- The front and sides of a control box on a machine's column, with 230 V and 24 V wiring inside.
- Datum: the sheet chassis' back face; x along it, z up, depth outward.
- Chassis: x = −46 to 196. Its flanges reach a depth of 46, have outer faces at z = 110 and 296 and lean together by 1.5° each toward the front.
- M4 threads: top flange at x = −31 and 117, depth 32; lower flange at x = 92 and 170, depth 18.
- Wiring reaches a depth of 48.
- Mains inlet: 24 mm across, sticks out of the lower flange at x = 43, depth 28. It stays on the chassis when the lid comes off.
- Buzzer: 22 mm thread, in the front at x = 161, z = 258.
- Indoors, with oil mist; 400 a year.

Mains wiring behind a plastic wall calls for a flame-retardant grade, so the lid is moulded in ABS V0. The wall is 3 mm and the outside 54 mm deep, which leaves 51 mm inside for the 48 mm of wiring.

Its sides lean 1.5° toward the front. That is the mould's draft, and it matches the chassis' flanges, so the screws pull flat faces together. The front's edges are rounded by 5 mm, and one upper corner by 60 mm.

The mains inlet stays on the chassis, so the lid has a 30 mm slot that opens at the rim and slides past it. The chassis' flange lies behind the slot and closes it. The buzzer's 22.5 mm hole lies along the mould's draw. Four 6 mm holes take steel sleeves, which carry the M4 screws' clamping force in place of the plastic. These holes lie across the draw, so they are drilled after moulding.

The model, in CadQuery:

```python
"""Box lid. The chassis' back face lies at y = -56, and depth runs toward -y; x and z are as in the brief."""

import math
import cadquery as cq

LIMITER = (4.5, 6)
BOX_BACK = -56
SHEET = 2
DRAFT = 1.5
LEAN = math.tan(math.radians(DRAFT))
BOX_X, BOX_Z, BOX_FRONT, BOX_WALL, BOX_ROUNDS, BOX_EDGE = (-50, 200), (107, 299), -110, 3, (10, 60), 5
BUZZER, BUZZER_D, MAINS_PLUG, MAINS_PLUG_D = (161, 258), 22, (43, -84), 20
CHASSIS_INSET = BOX_WALL + 2 * SHEET * LEAN + 2 * SHEET
BOX_SCREWS = [((92, 170), 14), ((-31, 117), 28)]  # places along the box and out along the flange: underneath, on top


def box_outline(y, inset=0):
    (x0, x1), (z0, z1) = BOX_X, BOX_Z
    x0, x1, z0, z1 = x0 + inset, x1 - inset, z0 + inset, z1 - inset
    small, large = [r - inset for r in BOX_ROUNDS]
    return (
        cq.Workplane("XZ", origin=(0, y, 0))
        .moveTo(x0 + small, z0)
        .lineTo(x1 - small, z0)
        .tangentArcPoint((x1, z0 + small), relative=False)
        .lineTo(x1, z1 - large)
        .tangentArcPoint((x1 - large, z1), relative=False)
        .lineTo(x0 + small, z1)
        .tangentArcPoint((x0, z1 - small), relative=False)
        .lineTo(x0, z0 + small)
        .tangentArcPoint((x0 + small, z0), relative=False)
        .close()
    )


def box_body(wall=0):
    past = 2 if wall else 0
    return (
        box_outline(BOX_BACK + past, wall - past * LEAN)
        .extrude(BOX_BACK + past - BOX_FRONT - wall, taper=DRAFT)
        .faces("<Y")
        .edges()
        .fillet(BOX_EDGE - wall)
    )


def notch(width, depth, radius, height):
    """A drafted slot that is open at y = 0 and runs toward -y, with rounded inner corners."""
    flare = width / 2 + (depth + 3) * 0.03
    return (
        cq.Workplane("XY")
        .polyline([(-flare, 3), (flare, 3), (width / 2, -depth), (-width / 2, -depth)])
        .close()
        .extrude(height)
        .edges("|Z and <Y")
        .fillet(radius)
    )


lid = box_body().cut(box_body(BOX_WALL))

# mains plug
plug_slot = notch(MAINS_PLUG_D + 10, BOX_BACK - MAINS_PLUG[1] + 15, 14, 12)
lid = lid.cut(plug_slot.translate((MAINS_PLUG[0], BOX_BACK, BOX_Z[0] - 3)))

# screw holes, square to the drafted walls
lean = math.radians(DRAFT)
hinges = [(BOX_Z[0] + CHASSIS_INSET, 1), (BOX_Z[1] - CHASSIS_INSET, -1)]
for (z, inward), (xs, out) in zip(hinges, BOX_SCREWS):
    side = cq.Plane(
        origin=(0, BOX_BACK - 2 * SHEET, z),
        xDir=(1, 0, 0),
        normal=(0, math.sin(lean), inward * math.cos(lean)),
    )
    holes = (
        cq.Workplane(side)
        .workplane(offset=-2 * SHEET - BOX_WALL)
        .pushPoints([(x, -inward * out) for x in xs])
        .circle(LIMITER[1] / 2)
        .extrude(BOX_WALL + 0.3, both=True)
    )
    lid = lid.cut(holes)

# buzzer
buzzer_hole = (
    cq.Workplane("XZ", origin=(BUZZER[0], BOX_FRONT, BUZZER[1]))
    .circle((BUZZER_D + 0.5) / 2)
    .extrude(BOX_WALL + 0.3, both=True)
)
lid = lid.cut(buzzer_hole)

result = lid
```
